A hollow polyethylene rescue buoy has four sealed fittings in its skin: a switch, a charging socket, a breather and an aerial. Each needs a threaded seat that the thin wall can't give.

Datum: the outside of the wall.
- Wall: HDPE, 3.5 mm thick, with a 25 mm hole. On the deck, the flat round the hole is 36 mm across.
- Fitting: M20 × 1.5, 12 mm of thread, with an O-ring under its head. The sealing face stands 3 mm outside the datum.
- Behind its thread, the longest fitting runs on at 18 mm diameter to 24.5 mm inside the datum, with leads at its end.
- Tightening torque: 5 N·m.
- Watertight at 1 m depth in sea water, for good; some of the places are out of a spanner's reach from inside.
- 2,400 a year.

The joint with the wall has to be watertight without access from inside, so the boss is HDPE like the hull and is spin-welded to it. It is turned from bar, which needs no mould.

A 34 mm flange, 3 mm thick, lies on the wall and fits the 36 mm flat. Two flats, 30 mm apart, take the welding driver. They leave about 370 mm² of flange over the wall; at a mean radius of 14.8 mm, 5 N·m puts about 0.9 MPa of shear on it.

The spigot is 24.94 mm in diameter. The 0.03 mm left all round in the 25 mm hole fills with melt from under the flange.

The M20 × 1.5 thread is 13 mm deep for the fitting's 12 mm. Behind it the bore opens to 20.1 mm and goes right through, so the fitting's tail and leads pass. The boss is 24 mm long in all.

The model, in FreeCAD:

```python
"""Weld boss. M20 x 1.5 at its flange, for a sealed fitting. z = 0 is the sealing face, 3 mm outside the wall; +z points into the hull."""

import FreeCAD as App
import Part
from FreeCAD import Vector

PORT_D = 25
WELD_SEAM = 0.03  # round a boss's spigot: the melt from under its flange fills it
FLANGE_L = 3
BOSS_L = 24
BOSS_THREAD = 13
BOSS_FLANGE = (34, 30)


def meridian(outline):
    """The half section of a round piece, from (radius, z) corners."""
    points = [Vector(0, r, z) for r, z in outline]
    return Part.Face(Part.makePolygon(points + points[:1]))


def boss_outside(flange, port, flange_l=FLANGE_L, length=BOSS_L):
    return [(flange[0] / 2 - 0.8, 0), (flange[0] / 2, 0.8), (flange[0] / 2, flange_l), (port / 2 - WELD_SEAM, flange_l), (port / 2 - WELD_SEAM, length - 1), (port / 2 - 0.6, length)]


WELD_BOSS = boss_outside(BOSS_FLANGE, PORT_D)
WELD_BOSS_BORE = 20.1
outside = WELD_BOSS
inside = [(WELD_BOSS_BORE / 2, BOSS_L), (WELD_BOSS_BORE / 2, BOSS_THREAD), (10, BOSS_THREAD), (10, 0)]
flats = BOSS_FLANGE[1]

section = meridian([*outside, *inside])
boss = section.revolve(Vector(0, 0, 0), Vector(0, 0, 1), 360)
boss = boss.common(Part.makeBox(2 * flats, flats, 2 * BOSS_L, Vector(-flats, -flats / 2, 0)))

result = boss.removeSplitter()
Part.show(result)
```
